- Catches drips under a row of reagent vials. It lies loose in a larger steel tray, and staff lift it out to rinse it.
- Datum: the steel tray's floor, under the vial row, midway between two posts.
- Vials: from 185 mm left to 250 mm right; the largest holds 100 ml and may break.
- Posts: 10 mm across, 292 mm left and right, 12 mm behind the row.
- Steel tray's front rim: 84 mm ahead of the row.
- Splash wall: its face is 71 mm behind the row and its lower edge 15 mm above the floor. The steel tray pulls out forward beneath it. Drips that run down the wall's front must not fall behind the part.
- Contact with acetonitrile, acids and iodine.
- 100 a year.

It has to be light, rinsable and low enough to pass a wall 15 mm above the floor. The tray is 11 mm high, which leaves 4 mm. Its 568 mm length fits between the posts with at least 2 mm to spare.

The well is about 554 by 153 mm at the top and 9.2 mm deep: roughly 765 ml, several broken vials. It reaches under the splash wall, and its rear rim is as narrow as the front one. A 130 mm well with a rear rim 12 mm wider than the front one is not enough: the rim is flat, so drips off the wall can run off its rear edge, and the loose part can slide 9 mm forward to the steel tray's rim, which leaves only 1 mm behind the wall's face. With the well 23 mm wider toward the rear, drips fall into it, and its rear edge stays 5 mm behind the wall's face even when the part has slid forward.

Polypropylene resists the reagents in short contact. A 2 mm sheet is vacuum-formed over a raised tool, which is cheap enough for 100 a year. The process asks for draft and soft corners: the walls lean 12°, the well's upright corners have radii of 5 to 9 mm, and the floor thins to 1.8 mm. The rim is trimmed square.

The part in CadQuery (millimetres):

```python
"""Drip tray. The origin is on the steel tray's floor, 1 mm right of the datum and 3 mm ahead of it; y points to the rear."""

import math
import cadquery as cq

DRIP = (568, 167, 11)
DRIP_RIM = 5
DRIP_T = 2
DRIP_FLOOR = 1.8
DRIP_DRAFT = 12
DRIP_BACK = 11.5  # its middle lies this far behind the origin, so that the well reaches under the splash wall


def drip_well(floor, inset):
    length, width, height = DRIP
    sections = []
    for z in (floor, height):
        shrink = inset + (height - z) * math.tan(math.radians(DRIP_DRAFT))
        section = (
            cq.Sketch()
            .rect(length - 2 * shrink, width - 2 * shrink)
            .vertices()
            .fillet(14 - shrink)
            .reset()
        )
        sections.append(section.moved(cq.Location(cq.Vector(0, 0, z))))
    return (
        cq.Workplane("XY")
        .placeSketch(*sections)
        .loft(ruled=True)
        .faces("<Z")
        .edges()
        .fillet(2 * DRIP_T - floor)
    )


tray = (
    cq.Workplane("XY")
    .workplane(offset=DRIP[2])
    .rect(DRIP[0], DRIP[1])
    .extrude(-DRIP_T)
    .union(drip_well(0, DRIP_RIM))
    .cut(drip_well(DRIP_FLOOR, DRIP_RIM + DRIP_T))
)

result = tray.translate((0, DRIP_BACK, 0))
```
